- Guides the index pin of a dividing head where it leaves the cast iron body and enters a turning index plate.
- Datum: the plate's front face; distances run forward from it.
- Body: 10 mm bore, widened to 13.5 mm from 3.5 mm before the datum to the end of the body's wall, 2 mm before it.
- Pin: hardened, 6 mm, sliding about 4 mm at each index. When seated, it tapers toward the plate from 0.77 mm before the datum. It steps up to 9.92 mm at 11.1 mm from the datum, and that step must not touch the bush.
- Play between pin and bush: 0.004 mm, as it adds directly to the indexing error.
- The plate pushes the pin sideways with 1,500 N at the datum.
- Way oil each shift, with traces of coolant and fine chips.
- Quantity: 1,500 a year.

Soft iron would wear under a hardened pin that slides at every index, and 0.004 mm of play would soon be lost. The bush is therefore bearing steel, turned, hardened and ground.

It is 10 mm long and ends 0.5 mm from the plate, so the pin is held close to its load without the bush rubbing. At the other end 0.6 mm stays free before the pin's step. Between the bore's chamfer and its own taper, the pin bears over 9.3 mm. The mean pressure in the bore is 1,500 / (6 × 9.3) = 27 MPa, higher at the rear edge.

The shank is 10.02 mm, a press fit in the body, with a 0.5 mm chamfer to start it. Pressing closes the bore by more than the play allowed, so the bore is lapped to its own pin afterwards. A 13 mm head, 3 mm thick, stops the bush at the right depth when it is pressed in from behind.

The part in CadQuery (millimetres):

```python
"""Bush. z runs from its front end, 10.5 mm before the plate, toward the plate; BUSH_X and BUSH_SEAT count from the body's front face."""

import cadquery as cq

LIGHT = 0.02
ROD_D = 10
BUSH_X, BUSH_L, BUSH_BORE, BUSH_HEAD, BUSH_SEAT = 52.5, 10, 6, 13, 59.5  # the bore is sized last: lapped to the pin once the bush is pressed in

d, head = ROD_D + LIGHT, BUSH_SEAT - BUSH_X
bush = (
    cq.Workplane("XY")
    .circle(d / 2)
    .extrude(head)
    .edges("<Z")
    .chamfer(0.5)
    .faces(">Z")
    .workplane()
    .circle(BUSH_HEAD / 2)
    .extrude(BUSH_L - head)
    .faces(">Z")
    .workplane()
    .hole(BUSH_BORE)
    .faces("<Z")
    .edges(cq.selectors.RadiusNthSelector(0))
    .chamfer(0.4)
)

result = bush
```
